Seal a feeder's 200 V drive magnet to IP54 and anchor its cable. Datum: pole faces, seen from in front, and the middle leg's axis.

The E-core is 68 high and 18 thick, with windows 45 deep and 11.5 wide. The wound coil, 37 wide and 43 high, lies 2 to 45 behind the poles. An armature works 1 mm in front of them. Clamping bars start 47.5 behind.

Moving walls stand 44 apart beside the coil; lower down, fixed walls are 54 apart. Two moving rails, 14 or more off centre, have undersides 33.5 above the axis at the poles, rising toward the rear. A post passes 38 above the axis, 42 behind. On the left an earth stud with 8 mm nuts ends 14 off centre, 10 behind and 39 below.

From the rear come a 7 mm cable in a 9 x 16 rubber sleeve, 15.5 right and 28 below, and a small clip's foot, 16.5 left and 26 above. The cable's earth core has to come out again underneath, 24 behind and 15.5 right, and run unbroken to the stud.

Resin has to fill the windows, seal the coil and grip the cable in one step, so I vacuum-cast epoxy round the finished core, coil, sleeve and clip.

The coil gets 2 mm of cover. That makes a block 41 wide, 1.5 mm clear of each moving wall, and 47 long, just short of the clamping bars. The front is flush with the poles, so the gap stays open. The top is flush with the core, which leaves 4 mm to the post. Below the core there is 2 mm.

Three front corners are cut away over 22 mm, down to 2 mm of resin on the core's sides. The upper two clear the rails. The lower left one clears the stud, whose nuts would otherwise touch the block.

At the rear a collar holds 6 mm of the rubber sleeve with 2 mm of resin round it. The cable's jacket ends 13 mm deep, beyond the sleeve. From there live and neutral go up to the coil, while the earth core bends down and out through the underside. The mould needs an opening for it there, and a bead of silicone then cushions it at the edge. The clip's foot is cast in 4 mm deep.

The model, in build123d:

```python
"""Potting. The resin also fills the play inside the former, and closes round the cable's cores; film and cores are left out"""

from build123d import *

CLOSE = {5: 5.2, 6: 6.2}  # where the screw also locates
CORE_W, CORE_T, CORE_LEG, WINDOW_W, WINDOW_L = 68, 18, 24, 11.5, 45  # E-core
CORE_SHOULDER, CORE_L, TAIL_W = 50, 61.5, 38
TAIL_NOTCH, TAIL_NOTCH_W = 56, 19  # clears bolts behind the magnet
TAIL_HOLE, TAIL_PITCH = 56.5, 28  # in ears behind the path of the flux
MOUNT_W = 14
FORMER_PLAY = 0.3
FORMER_T = 1
COIL_BUILD = 8.2  # 18 layers of 91 turns build 7.9 without nesting, and two laps of tape go over them
RESIN, POT_R = 2, 2  # over the coil on every side; the upper leg's back stays bare, to clear the post
FORMER_L, FORMER_OFF = WINDOW_L - RESIN, FORMER_PLAY + FORMER_T + COIL_BUILD
POT_L, POT_W = WINDOW_L + RESIN, CORE_T + 2 * (FORMER_OFF + RESIN)
RELIEF_L, RELIEF_Z = 22, 25  # three corners of the resin clear the moving rails and the earth stud
CABLE_D = 7
GROMMET_D, GROMMET_L, GROMMET_DEPTH = 9, 16, 6  # cast in round the cable, in a collar of resin
CABLE_Y, CABLE_Z, CABLE_DEPTH = (CORE_T + GROMMET_D) / 2 + RESIN, -28, 13  # where the jacket ends in the resin
STRIP_X = CABLE_DEPTH - POT_L
TERMINAL_X = 52
SADDLE_Y, SADDLE_Z, SADDLE_DEPTH = -16.5, 26, 4  # the small clip, whose foot is cast in
SADDLE_D, SADDLE_T, SADDLE_W, SADDLE_MOUTH, SADDLE_FOOT = 2.4, 1, 4, 1, 2
UP = (Align.CENTER, Align.CENTER, Align.MIN)


def pair(pitch, middle=0):
    return middle - pitch / 2, middle + pitch / 2


TAIL_HOLES = [(-TAIL_HOLE, z) for z in pair(TAIL_PITCH)]


def tail_notch():
    with Locations((-TAIL_NOTCH, 0)):
        Rectangle(MOUNT_W, TAIL_NOTCH_W, align=(Align.MAX, Align.CENTER), mode=Mode.SUBTRACT)


def make_magnet_core():
    with BuildPart() as core:
        with BuildSketch(Plane.XZ):
            half = [(0, CORE_W / 2), (-CORE_SHOULDER, CORE_W / 2), (-CORE_L, TAIL_W / 2)]
            Polygon(*half, *[(x, -z) for x, z in reversed(half)], align=None)
            with Locations([(-WINDOW_L / 2, z) for z in pair(CORE_LEG + WINDOW_W)]):
                Rectangle(WINDOW_L, WINDOW_W, mode=Mode.SUBTRACT)
            tail_notch()
            with Locations(TAIL_HOLES):
                Circle(CLOSE[5] / 2, mode=Mode.SUBTRACT)
        extrude(amount=CORE_T / 2, both=True)
    return core.part


def round_leg(off):
    """An outline that stands off the middle leg, at the former's mid-length."""
    with BuildSketch(Plane.YZ.offset(-RESIN - FORMER_L / 2)) as outline:
        RectangleRounded(CORE_T + 2 * off, CORE_LEG + 2 * off, off)
    return outline.sketch


def bobbin():
    """The former with its coil wound on, as one block."""
    with BuildPart() as block:
        extrude(round_leg(FORMER_OFF), FORMER_L / 2, both=True)
    return block.part


def make_cable_grommet():
    with BuildPart() as grommet:
        Cylinder(GROMMET_D / 2, GROMMET_L, align=UP)
        Hole(CABLE_D / 2)
    return grommet.part


def make_lead_clip():
    """The lead snaps in from -x and lies along z."""
    foot = TERMINAL_X - POT_L + SADDLE_DEPTH
    with BuildPart() as clip:
        with BuildSketch():
            Circle(SADDLE_D / 2 + SADDLE_T)
            Rectangle(foot, SADDLE_FOOT, align=(Align.MIN, Align.CENTER))
            with Locations((foot, 0)):
                Rectangle(SADDLE_T, SADDLE_FOOT + SADDLE_T, align=(Align.MAX, Align.CENTER))
            Circle(SADDLE_D / 2, mode=Mode.SUBTRACT)
            Rectangle(SADDLE_D, SADDLE_MOUTH, align=(Align.MAX, Align.CENTER), mode=Mode.SUBTRACT)
        extrude(amount=SADDLE_W / 2, both=True)
    return clip.part


GROMMET = Location((GROMMET_DEPTH - POT_L, CABLE_Y, CABLE_Z), (0, -90, 0))  # on the magnet
SADDLE = Pos(-TERMINAL_X, SADDLE_Y, SADDLE_Z)  # on the magnet

with BuildPart() as resin:
    with BuildSketch(Plane.YZ):
        with Locations((0, -RESIN / 2)):
            RectangleRounded(POT_W, CORE_W + RESIN, POT_R)
    extrude(amount=-POT_L)
    with BuildSketch(Plane.YZ):
        y, z = CORE_T / 2 + RESIN + POT_W / 2, RELIEF_Z + POT_W / 2
        with Locations((-y, z), (y, z), (-y, -z)):
            RectangleRounded(POT_W, POT_W, POT_R)
    extrude(amount=-RELIEF_L, mode=Mode.SUBTRACT)
    with Locations(Location((STRIP_X, CABLE_Y, CABLE_Z), (0, -90, 0))):
        Cylinder(GROMMET_D / 2 + RESIN, CABLE_DEPTH, align=UP)
        Cylinder(CABLE_D / 2, CABLE_DEPTH, align=UP, mode=Mode.SUBTRACT)
    add([make_magnet_core(), bobbin(), GROMMET * make_cable_grommet(), SADDLE * make_lead_clip()], mode=Mode.SUBTRACT)

result = resin.part
```
